Our robot's electronics tub is folded from 1.52 mm sheet, and its four upright corners stay open. Please design the piece that closes one corner against spray and lets a flat foam gasket seal across the top. Datum: the point where the walls' outer faces would meet, level with the tub's underside.

- The walls stop 0.3 mm short of each other's inner face. Floor bends have a 2 mm inside radius.
- At 143.2 mm height each wall turns outward into a flange 20 mm wide. Both flanges end 3.5 mm before the corner, leaving a square notch.
- Beside the corner the walls themselves start at 5.0 mm and end at 138.2 mm. Below 5.0 mm the floor and its bends end 3.5 mm before the corner, which leaves a square hole there too.
- The gasket lies on the flanges and must be squeezed evenly all round.

Inside the tub, keep within 15 mm of either wall. There is no load beyond the gasket's pressure. We need 160 a year.

Three leaks meet here: the upright slit between the walls, the notch between the flanges and the hole at the floor. One piece closes all three, so no joint is left between them.

An 8 × 8 mm post stands inside the corner, from 1 mm over the floor to the flange's top. It backs nearly 8 mm of each wall, a broad land for a bed of sealant. Its foot is rounded to 2.1 mm, so it clears the 2 mm floor bends even where it sits lowest. It reaches 6 mm past the hole in the floor, and needs sealant under it as well.

At the top a head fills the notch. It starts 0.1 mm from the flange ends, reaches 20 mm out like the flanges, and has a 20 mm outer corner radius. It is 4.94 mm deep, which leaves 0.1 mm for sealant over the walls' ends. Its top is drawn flush with the flanges, so that the gasket meets no step.

The floor can't set the head's height. Sintering keeps the post's 140.7 mm to about ±0.4 mm and folding keeps the flange's height to about ±0.5 mm, so a post that stands on the floor can lift the head 0.9 mm proud. The foot therefore ends 1 mm over the floor, and sealant fills the 0.1 to 1.9 mm that remain. Each seal is tried in dry and eased with a file where a 0.1 mm gap binds. Then its head is clamped up to a flat bar that lies across both flanges, which holds it flush while the sealant cures.

Laser-sintered PA12 makes post and head in one without a tool.

The model, in CadQuery:

```python
"""Corner seal. Bedded in polyurethane sealant: the post closes a corner of the tub from the floor up, and the head fills the notch
between two flanges, flush with them, so that the gasket is squeezed all round."""

import cadquery as cq

DECK_Z = 330
DECK_T = 4.76
TUB_Z = 180
TUB_T, TUB_R, TUB_FLANGE = 1.52, 2, 20
GASKET_SET = 2
TUB_H = DECK_Z - DECK_T - GASKET_SET - TUB_Z
CORNER_SEAL = 8
SEALANT = 0.1
FOOT_GAP = 1  # sealant under the post, so that the flanges and not the floor set the head's height

notch, back = SEALANT - TUB_R - TUB_T, -TUB_T - CORNER_SEAL
foot = TUB_T + FOOT_GAP


def side(plane, offset):
    """The post as seen from one side, rounded at the foot where the tub's bend is."""
    return (
        cq.Workplane(plane)
        .workplane(offset=offset)
        .moveTo(back, foot)
        .lineTo(notch - 2 * SEALANT, foot)
        .tangentArcPoint((-TUB_T, foot + TUB_R + SEALANT), relative=False)
        .lineTo(-TUB_T, TUB_H)
        .lineTo(back, TUB_H)
        .close()
        .extrude(CORNER_SEAL)
    )


post = side("XZ", TUB_T).intersect(side("YZ", back))
head = (
    cq.Workplane("XY")
    .workplane(offset=TUB_H)
    .moveTo(notch, notch)
    .lineTo(TUB_FLANGE, notch)
    .lineTo(TUB_FLANGE, 0)
    .tangentArcPoint((0, TUB_FLANGE), relative=False)
    .lineTo(notch, TUB_FLANGE)
    .close()
    .extrude(notch - TUB_T)
)

result = post.union(head)
```
